Needed at 4.8 million a year, 24 to a bearing, this roller carries a trailer hub round a fixed inner ring, in oil, between two conical raceways that enclose 2.6° and meet 317.4 mm from its large end. Measured from that end along the roller's axis, the inner raceway is straight from 1.6 to 27.8 mm and a retaining rib stands at 29.3 mm, which a seated roller must not touch. A thrust face on the ring bears on the large end between 2.7 and 5.7 mm from the roller's axis, leaning 1° towards the roller on the side of the inner raceway; the worst load is 20.8 kN across the flank and 0.95 kN on the end, which slides at about 1 m/s.

At millions a year I head the roller cold from wire and grind only what works. The steel is 16MnCr5, case hardened for the line contact.

Half the raceways' angle, 1.3° a side, gives a cone from about 14.4 down to 13.1 mm. A length of 29 mm leaves 0.3 mm to the rib, so under load the small end runs clear and can stay as headed.

A flat large end would meet the leaning thrust face on its edge. A ground dome of 255 mm radius touches it 255 × sin 1° = 4.45 mm off the axis instead, well inside the face, and leaves a wedge for oil. A recess 6 mm wide and 0.5 mm deep takes the middle of the end out of the grinding; it lies inside the contact.

The flank drops 0.04 mm over the last 5 mm at each end, to keep the load off the raceway's edges. Corners of 0.8 and 1 mm suit the heading die, which does not fill sharp ones.

The model, in CadQuery:

```python
"""Roller. Large end down, the crown of its dome at the origin."""

from math import radians, sqrt, tan
import cadquery as cq

ROLLER_TAPER = 1.3  # a side
ROLLER_SEAT = 317.4  # apex to the large end
ROLLER_LENGTH = 29
SMALL_CORNER = 1
LARGE_CORNER = 0.8
CROWN_LENGTH, CROWN_DROP = 5, 0.04  # the flank falls away at each end, to keep the load off the raceway's edges
DOME_R = 255  # ground large end
DIMPLE_D, DIMPLE_FLOOR_D, DIMPLE_DEPTH = 6, 4.5, 0.5  # formed recess in the large end


def roller_radius(z):
    crown = max(0, CROWN_LENGTH - z, CROWN_LENGTH - (ROLLER_LENGTH - z)) / CROWN_LENGTH
    return (ROLLER_SEAT - z) * tan(radians(ROLLER_TAPER)) - CROWN_DROP * crown**2


large, low, high, small = (
    cq.Vector(roller_radius(z), z) for z in (0, CROWN_LENGTH, ROLLER_LENGTH - CROWN_LENGTH, ROLLER_LENGTH)
)
inward = cq.Vector(0, 0, 1).cross((high - low).normalized())  # square to the flank


def crown_circle(start, end):
    """Centre and radius of the arc that leaves the flank at start and runs to end."""
    chord = end - start
    radius = chord.dot(chord) / (2 * chord.dot(inward))
    return start + inward * radius, radius


# small corner, between the crown and the flat end
centre, radius = crown_circle(high, small)
corner_z = ROLLER_LENGTH - SMALL_CORNER
corner_x = centre.x + sqrt((radius - SMALL_CORNER) ** 2 - (corner_z - centre.y) ** 2)
small_flank = centre + (cq.Vector(corner_x, corner_z) - centre) * (radius / (radius - SMALL_CORNER))
small_end = cq.Vector(corner_x, ROLLER_LENGTH)

# large corner, between the crown and the dome
centre, radius = crown_circle(low, large)
dome_centre = cq.Vector(0, DOME_R)
span = (centre - dome_centre).Length
across = (centre - dome_centre).normalized()
along = ((DOME_R - LARGE_CORNER) ** 2 - (radius - LARGE_CORNER) ** 2 + span**2) / (2 * span)
aside = sqrt((DOME_R - LARGE_CORNER) ** 2 - along**2)
corner = dome_centre + across * along + cq.Vector(0, 0, 1).cross(across) * aside
large_flank = centre + (corner - centre) * (radius / (radius - LARGE_CORNER))
large_end = dome_centre + (corner - dome_centre) * (DOME_R / (DOME_R - LARGE_CORNER))

# rim of the dimple, where its cone meets the dome
slope = (DIMPLE_D - DIMPLE_FLOOR_D) / 2 / DIMPLE_DEPTH
reach = DOME_R + slope * DIMPLE_D / 2
rim_z = (reach - sqrt(reach**2 - (1 + slope**2) * (DIMPLE_D / 2) ** 2)) / (1 + slope**2)
rim_x = DIMPLE_D / 2 - slope * rim_z
dome_x = (rim_x + large_end.x) / 2
dome_mid = cq.Vector(dome_x, DOME_R - sqrt(DOME_R**2 - dome_x**2))

result = (
    cq.Workplane("XZ")
    .moveTo(0, DIMPLE_DEPTH)
    .lineTo(DIMPLE_FLOOR_D / 2, DIMPLE_DEPTH)
    .lineTo(rim_x, rim_z)
    .threePointArc(dome_mid, large_end)
    .tangentArcPoint(large_flank, relative=False)
    .tangentArcPoint(low, relative=False)
    .lineTo(high.x, high.y)
    .tangentArcPoint(small_flank, relative=False)
    .tangentArcPoint(small_end, relative=False)
    .lineTo(0, ROLLER_LENGTH)
    .close()
    .revolve(360, (0, 0, 0), (0, 1, 0))
)
```
